Three flat cables, each 9 x 1.2 mm, feed three carriages that travel along a horizontal arm. They lie on each other and roll back in loops above. We need a tray for their lower runs, on the arm's right side.

Take the arm's right face as x = 0 and its lower edge as z = 0. The face is 46 mm high and runs from y 44 to y 548. Four pockets are open in it from z 6 to z 40, each 90 mm long and 13 mm deep; they start at y 80, 185, 306 and 403. It has M3 threads at y 66, 296 and 506, all at z 13. The cables' centre line is at x = 8.3. At the rear they come down into the tray at about y 538, so the tray must end before y 530.

The load is only the cables' weight, but they must not slip off sideways or rub on screw heads while the arm accelerates. Dry indoor use. 500 a year.

One constant section does the whole job, so I saw it from an extruded aluminium channel, drill and countersink it in a jig and deburr it. Length is 470 mm, from y 46 to y 516.

The channel is 15 mm wide with 1.6 mm walls, save the inner leg, which is 2 mm thick; that leaves 11.4 mm inside. On a 1.6 mm leg a button head M3 would stand 1.65 mm into the tray, and a 9 mm cable on its centre line would pass it with about 0.5 mm. But nothing keeps the cable on that line: on the floor, below the heads, it could slide 2.2 mm toward the arm, and where it rises into its loop it would then rub on a head. So the screws are countersunk M3 and lie flush; their heads are 1.86 mm deep, which is why this leg is 2 mm thick. A cable on its centre line has 1.8 mm to the inner leg and 0.6 mm to the outer wall.

The legs are unequal. The inner one is 42 mm high. For the screws 22 mm would be enough, but not for the cables: above it the arm's pockets would stand open for another 18 mm, and a loop that sways could catch in them. At 42 mm the leg shuts the pockets. The outer one has nothing behind it, so it rises to 34 mm. Opposite each 3.4 mm screw hole it has a 7 mm hole, through which countersink, head and driver pass.

The model, in build123d:

```python
"""Cable duct. Here the arm's right face is at x = 140 and its lower edge at z = 318; y is the brief's."""

import math
from build123d import *

CLEAR = {1.6: 1.8, 2: 2.4, 2.5: 2.9, 3: 3.4, 4: 4.5, 5: 5.5}
ARM_FACE = 115
ARM_W = 25
ARM_BOTTOM = 318
DUCT_SCREWS = [(y, 331) for y in (66, 296, 506)]
CUT = Mode.SUBTRACT


def point(axis, level, p):
    return Vector({"x": (level, p[0], p[1]), "y": (p[0], level, p[1]), "z": (p[0], p[1], level)}[axis])


def along(axis, sign=1):
    return point(axis, math.copysign(1, sign), (0, 0))


def outline(corners, axis, level, inset=0):
    """A closed wire through corners (u, v) or (u, v, radius), with its sides moved in by inset: one size, or one for each side."""
    n, pts = len(corners), [Vector(c[0], c[1]) for c in corners]
    insets = inset if isinstance(inset, list) else [inset] * n
    turn = math.copysign(1, sum(pts[k - 1].cross(pts[k]).Z for k in range(n)))
    ways = [(pts[(k + 1) % n] - pts[k]).normalized() for k in range(n)]
    runs = []
    for k, corner in enumerate(corners):
        a, b = ways[k - 1], ways[k]
        bend = a.cross(b).Z
        p = pts[k] + (b * insets[k - 1] - a * insets[k]) * (turn / bend)
        if len(corner) < 3 or not corner[2]:
            runs.append([p])
            continue
        r = max(corner[2] - math.copysign(1, bend * turn) * (insets[k - 1] + insets[k]) / 2, 0.4)
        half = math.acos(a.dot(b)) / 2
        runs.append([p - a * r * math.tan(half), p + (b - a).normalized() * r * (1 / math.cos(half) - 1), p + b * r * math.tan(half)])
    runs = [[point(axis, level, (p.X, p.Y)) for p in run] for run in runs]
    edges = []
    for run, following in zip(runs, runs[1:] + runs[:1]):
        if len(run) == 3:
            edges.append(Edge.make_three_point_arc(*run))
        if (following[0] - run[-1]).length > 1e-6:
            edges.append(Edge.make_line(run[-1], following[0]))
    return Wire(edges)


def slab(corners, axis, a, b, inset=0):
    return Solid.extrude(Face(outline(corners, axis, a, inset)), along(axis) * (b - a))


def prism(corners, axis, a, b, mode=Mode.ADD, inset=0):
    add(slab(corners, axis, a, b, inset), mode=mode)


def rods(axis, face, points, d, depth, end_d=None):
    planes = [Plane(point(axis, face, p), z_dir=along(axis, depth)) for p in points]
    return [Solid.make_cone(d / 2, end_d / 2, abs(depth), p) if end_d else Solid.make_cylinder(d / 2, abs(depth), p) for p in planes]


def holes(axis, face, points, d, depth):
    """Holes from a face; the sign of depth is their direction."""
    add(rods(axis, face, points, d, depth), mode=CUT)


def countersunk(axis, face, points, m, depth):
    """Clearance holes for ISO 10642 heads."""
    holes(axis, face, points, CLEAR[m], depth)
    add(rods(axis, face, points, 2.24 * m, math.copysign((2.24 * m - CLEAR[m]) / 2, depth), CLEAR[m]), mode=CUT)


DUCT_WALL, DUCT_LEG, DUCT_Y = 1.6, 2, (46, 516)  # the inner leg is thicker, for flush screw heads, and shuts the arm's pockets
DUCT = [(ARM_FACE + ARM_W + u, ARM_BOTTOM + v) for u, v in
        ((0, 42), (0, 0), (15, 0), (15, 34), (15 - DUCT_WALL, 34), (15 - DUCT_WALL, DUCT_WALL), (DUCT_LEG, DUCT_WALL), (DUCT_LEG, 42))]

with BuildPart() as duct:
    prism(DUCT, "y", *DUCT_Y)
    countersunk("x", DUCT[0][0] + DUCT_LEG, DUCT_SCREWS, 3, -DUCT_LEG)
    holes("x", DUCT[2][0], DUCT_SCREWS, 7, -DUCT_WALL)

result = duct.part
```
